A rack drawer locks with a sprung pin at each side, and this piece catches the left one. Measure y back from the rack ear's front face and z up from the ear's lower edge. You mount on the inner face of the side wall, with two M3 screws coming through the wall at y 14.5, z 14 and y 8.5, z 8.7.

The pin is 5 mm across with a rounded nose. Locked, its axis is at y 12.5, z 31.5, and its tip stands 1.5 mm beyond the wall's inner face, in a clearance slot. It arrives from the front still sprung out, and your piece has to press it in. The drawer may sit up to 2.5 mm high and must still lock. A slide starts at y 22 on the same wall. A tug on the drawer puts 50 N forward on the pin. We need 2,000 a year.

The load is light: 50 N on a 5 mm pin in 1.5 mm sheet is about 7 MPa of bearing. Mild steel DC01 will do, punched, folded once, tumbled and zinc-plated.

The plate lies flat on the wall and ends at y 21, 1 mm short of the slide. Its slot is 7 mm wide and 9 high. That leaves 1 mm under the pin and 3 mm above it, so a drawer that sits a little high still locks. At the full 2.5 mm the pin still has 0.5 mm above it and nearly 0.9 mm of play each way, fore and aft. In a slot only 8.5 mm high it would touch the round top there and have no play, so it couldn't be relied on to drop in. The plate keeps 1.8 mm of sheet above the slot, which is more than its thickness.

The front edge is a ramp 8 mm long, flared outward by 30 degrees. It reaches 4 mm further out than the plate's inner face, and the pin's tip only 3, so the nose always lands on the slope. The screws hold in drawn, tapped collars, which give 2.6 mm of thread where the bare sheet has 1.5.

CAD program (FreeCAD, mm):

```python
"""Left strike."""

import math

import FreeCAD as App
import Part
from FreeCAD import Vector

THICK = 1.5
M3 = 3
HEIGHT = 43.6
MID = HEIGHT / 2
FRAME_X = 218.5
FRAME_THICK = 2
INSIDE_X = FRAME_X - FRAME_THICK
STRIKE_END, STRIKE_RAMP, STRIKE_FLARE = 21, 8, 30
LID_Z = 19.5
PIN_Y = 12.5
PIN_Z = 12
PIN_D = 5
PIN_RISE = 2
STRIKE_SCREWS = [(14.5, 14), (8.5, 8.7)]  # y, z
COLLAR_RISE = 1.1


def fillet_at(shape, point, radius):
    edge = min(shape.Edges, key=lambda e: e.CenterOfMass.distanceToPoint(point))
    return shape.makeFillet(radius, [edge])


def make_left_strike():
    flare = math.radians(STRIKE_FLARE)
    knee = (-INSIDE_X + THICK, 0.5)
    tip = (knee[0] - STRIKE_RAMP * math.sin(flare), knee[1] - STRIKE_RAMP * math.cos(flare))
    far_knee = (-INSIDE_X, knee[1] + THICK * math.tan(flare / 2))
    far_tip = (tip[0] - THICK * math.cos(flare), tip[1] + THICK * math.sin(flare))

    # Bent sheet; the inner radius is one thickness
    outline = [(knee[0], STRIKE_END), knee, tip, far_tip, far_knee, (-INSIDE_X, STRIKE_END)]
    points = [Vector(x, y, MID - 17) for x, y in outline]
    strike = Part.Face(Part.makePolygon(points + points[:1])).extrude(Vector(0, 0, 34))
    strike = fillet_at(strike, Vector(*far_knee, MID), THICK)
    strike = fillet_at(strike, Vector(*knee, MID), 2 * THICK)

    # Longer upward, so that the lock pin goes in though the drawer sits a little high
    wide = PIN_D + 2
    r = wide / 2
    low = Vector(-INSIDE_X, PIN_Y, LID_Z + PIN_Z)
    high = low + Vector(0, 0, PIN_RISE)
    side = Vector(0, r, 0)
    slot_wire = Part.Wire([
        Part.LineSegment(low + side, high + side).toShape(),
        Part.Arc(high + side, high + Vector(0, 0, r), high - side).toShape(),
        Part.LineSegment(high - side, low - side).toShape(),
        Part.Arc(low - side, low - Vector(0, 0, r), low + side).toShape(),
    ])
    slot = Part.Face(slot_wire).extrude(Vector(THICK, 0, 0))

    # Drawn and tapped holes
    along_x = Vector(1, 0, 0)
    collars = [
        Part.makeCylinder((M3 + THICK) / 2, COLLAR_RISE, Vector(-INSIDE_X + THICK, y, z), along_x)
        for y, z in STRIKE_SCREWS
    ]
    holes = [
        Part.makeCylinder(M3 / 2, THICK + COLLAR_RISE, Vector(-INSIDE_X, y, z), along_x)
        for y, z in STRIKE_SCREWS
    ]
    return strike.cut(slot).multiFuse(collars).cut(holes)


result = make_left_strike()
Part.show(result)
```
